Half of a hull-cleaning robot's brush turns at 166 rpm in sea water on a fixed 10 mm steel axle, and this part carries its bristles. Measured out from the robot's middle plane, it may start at 1.75 mm and must end before 168 mm; a 9 mm wide HTD 5M belt drives it at 160 mm with 15 teeth, and it passes a cradle of 15.5 mm radius in the frame. Bristle tips sweep a 35 mm radius, tufts are punched into 4 mm holes 5 mm deep, and if the brush jams the belt can pull with about 150 N. Yearly need: 400.

Acetal runs on steel with water as its only lubricant, so the core can be its own bearing. It is turned from rod. The pulley's grooves are then milled and the tuft holes drilled in an indexing jig, which at 400 a year avoids a mould full of core pins.

The body is 28 mm across, which leaves 1.5 mm in the cradle. It ends at the pulley, and so forms the shoulder that keeps the belt from wandering inward.

The last 44 mm of bore, under the belt, run on the axle at 10.2 mm. A jammed belt's 150 N over 10 x 44 mm is 0.34 MPa on average. But the belt pulls only 7 mm from the outer end, so its load gathers on the last 22 mm and peaks at 2 x 150 / (10 x 22) = 1.4 MPa, which is still little for acetal. Between the ends the bore is relieved to 11 mm, and the inner end has a 14 mm seat for a pressed bush.

Six rows of twelve tufts stand 11 mm apart, every other row shifted by half a step, so that no strip of hull is missed between tufts.

CAD program (CadQuery, mm):

```python
"""Brush core. It lies along z, and z = 0 is its inner end, 1.75 mm out from the robot's middle plane."""

import math
import cadquery as cq

AXLE_D = 10
PULLEY_X = 155
SPROCKET_X = 168
BUSH_D = 14
BUSH_L = 10
BUSH_BORE = 10.2
END_PLAY = 0.5
BELT_PITCH = 5
BRUSH_TEETH = 15
PULLEY_GROOVE_R, PULLEY_GROOVE_IN = 1.65, 0.5
BRUSH_X, BRUSH_END, BRUSH_CORE_D, BRUSH_RELIEF = 1.75, SPROCKET_X - END_PLAY, 28, 122
TUFT_ROWS, TUFTS, TUFT_D, TUFT_STEP, TUFT_DEPTH = 6, 12, 4, 11, 5


def tan(angle):
    return math.tan(math.radians(angle))


def pulley_r(teeth):
    return teeth * BELT_PITCH / (2 * math.pi) - 0.57  # HTD 5M pitch line


def pulley_teeth(teeth, z, width):
    grooves = (
        cq.Workplane("XY", origin=(0, 0, z))
        .polarArray(pulley_r(teeth) - PULLEY_GROOVE_IN + 1, 0, 360, teeth)
        .slot2D(2 + 2 * PULLEY_GROOVE_R, 2 * PULLEY_GROOVE_R)
        .extrude(width)
    )
    return cq.Workplane("XY", origin=(0, 0, z)).circle(pulley_r(teeth)).extrude(width).cut(grooves)


def tuft_hole():
    r, top = TUFT_D / 2, BRUSH_CORE_D / 2
    bottom = top - TUFT_DEPTH
    return (
        cq.Workplane("XZ")
        .polyline([(top, 0), (top, r), (bottom, r), (bottom - r / tan(59), 0)])
        .close()
        .revolve(360, (0, 0, 0), (1, 0, 0))
    )


tufts = [
    tuft_hole()
    .translate((0, 0, 5 + row % 2 * TUFT_STEP / 2 + k * TUFT_STEP))
    .rotate((0, 0, 0), (0, 0, 1), row * 360 / TUFT_ROWS)
    .val()
    for row in range(TUFT_ROWS)
    for k in range(TUFTS)
]

result = (
    cq.Workplane("XY")
    .circle(BRUSH_CORE_D / 2)
    .extrude(PULLEY_X - BRUSH_X)
    .union(pulley_teeth(BRUSH_TEETH, PULLEY_X - BRUSH_X, BRUSH_END - PULLEY_X))
    .faces("<Z").workplane(origin=(0, 0, 0)).hole(BUSH_BORE)
    .faces("<Z").workplane(origin=(0, 0, 0)).hole(AXLE_D + 1, BRUSH_RELIEF)
    .faces("<Z").workplane(origin=(0, 0, 0)).hole(BUSH_D, BUSH_L + 1)
    .cut(cq.Compound.makeCompound(tufts))
)
```
